The front brush of a pool robot gets its drive from the wheel beside it. I need the gear on the brush's end.

It sits on a plastic stub, 12.6 mm across at its shoulder with two flats 10.8 mm apart; both sizes shrink by 0.18 mm toward the tip. From the stub's shoulder outward the stub is 10 mm long, and it has a cored hole for a 4.2 mm thread-forming screw. The wheel's internal gear has 56 teeth, module 2, 20 degrees, profile shift +0.3. It reaches from 1.4 mm behind the shoulder to 18 mm in front, where the wheel's web closes it. The axes are 44 mm apart.

A jammed brush can load the gear with 3 N m; normally it runs lightly at 135 rpm, both ways, under water. At assembly the wheel goes on last and hides the mesh. Yearly number: 40,000.

Twelve teeth follow from the spacing: (56 - 12) x 2 / 2 = 44 mm. A jam puts 3 / 0.012 = 250 N on them. Acetal is moulded to shape and runs wet without grease.

The stub is plastic, so its torque should pass over large flats and its side load should not hang out on a long arm. The gear therefore has no hub: its bore lies right under the teeth, 10 mm deep, with about 3.7 mm of material out to the tooth roots.

Teeth 16.4 mm long leave about 1.5 mm to the wheel's web. Their outer 1.5 mm is pointed, because the wheel is pushed on blind.

A 2.4 mm web over the stub's end takes the screw. The recess in front of it is 15 mm wide and 4 mm deep, enough to sink a 3.5 mm head, so nothing rubs on the wheel.

The model, in CadQuery:

```python
"""Brush pinion.

z runs outward along the gear's axis and counts from the robot's middle plane: the stub's shoulder lies at z = 170.9, the gear's inner face at z = 171.
"""

from math import acos, cos, degrees, pi, radians, sin, tan
import cadquery as cq

WALL = 2.4
DRAFT = 0.7
SCREWS = {2.9: (2.3, 3.3, 6.4), 3.5: (2.8, 3.9, 7.6), 4.2: (3.3, 4.6, 8.6)}  # thread-forming screws: pilot, clearance hole, boss
MODULE = 2
PINION_TEETH = 12
SHIFT = 0.3
BACKLASH = 0.3
PINION_SEAT = 171
PINION_OUT = 187.4
BRUSH_STUB, BRUSH_FLAT, BRUSH_STUB_END = 12.6, 5.4, 181  # the brush pinion's seat lies under its teeth


def polar(r, angle):
    return r * cos(radians(angle)), r * sin(radians(angle))


def gear_outline(module, teeth, z, shift, thin, tip, root):
    """Involute teeth of 20 degrees, one of them on +x; thin is taken off each tooth's thickness."""
    pitch = module * teeth / 2
    base = pitch * cos(radians(20))
    involute = lambda r: tan(acos(min(base / r, 1))) - acos(min(base / r, 1))
    half = lambda r: degrees((module * (pi / 2 + 2 * shift * tan(radians(20))) - thin) / (2 * pitch) + involute(pitch) - involute(r))
    middle = 0.55 * base + 0.45 * tip
    step = 360 / teeth
    wire = cq.Workplane("XY", origin=(0, 0, z)).moveTo(*polar(root, -half(base)))
    for k in range(teeth):
        a = k * step
        rise, fall = ([polar(r, a + s * half(r)) for r in (base, middle, tip)] for s in (-1, 1))
        wire = (
            wire.lineTo(*rise[0])
            .threePointArc(rise[1], rise[2])
            .lineTo(*fall[2])
            .threePointArc(fall[1], fall[0])
            .lineTo(*polar(root, a + half(base)))
        )
        if k < teeth - 1:
            wire = wire.lineTo(*polar(root, a + step - half(base)))
    return wire.close().val()


def d_shaft(d, flat, z0, z1, draft):
    """A round with two opposite flats, on +x and -x."""
    plane = cq.Workplane("XY", origin=(0, 0, z0))
    flats = plane.rect(2 * flat, 2 * d).extrude(z1 - z0, taper=draft)
    return plane.circle(d / 2).extrude(z1 - z0, taper=draft).intersect(flats)


def pinion_teeth():
    """Their outer ends are pointed, so that the ring gear finds its mesh as it is pushed on."""
    section = lambda z, less, point=0: gear_outline(
        MODULE,
        PINION_TEETH,
        z,
        SHIFT,
        BACKLASH / 2 + 2 * less + point,
        tip=MODULE * (PINION_TEETH / 2 + 0.95 + SHIFT) - less - point,
        root=MODULE * (PINION_TEETH / 2 - 1.25 + SHIFT) - less,
    )
    return cq.Solid.makeLoft([section(PINION_SEAT, 0), section(PINION_OUT - 1.5, 0.15), section(PINION_OUT, 0.17, 1.5)], True)


seat = d_shaft(BRUSH_STUB + 0.1, BRUSH_FLAT + 0.05, PINION_SEAT, BRUSH_STUB_END, 0.5)
outer_end = cq.Workplane("XY", origin=(0, 0, PINION_OUT))
recess = outer_end.circle(15 / 2).extrude(BRUSH_STUB_END + WALL - PINION_OUT, taper=DRAFT)
clearance = outer_end.circle(SCREWS[4.2][1] / 2).extrude(PINION_SEAT - PINION_OUT)

result = cq.Workplane(obj=pinion_teeth()).cut(seat).cut(recess).cut(clearance)
```
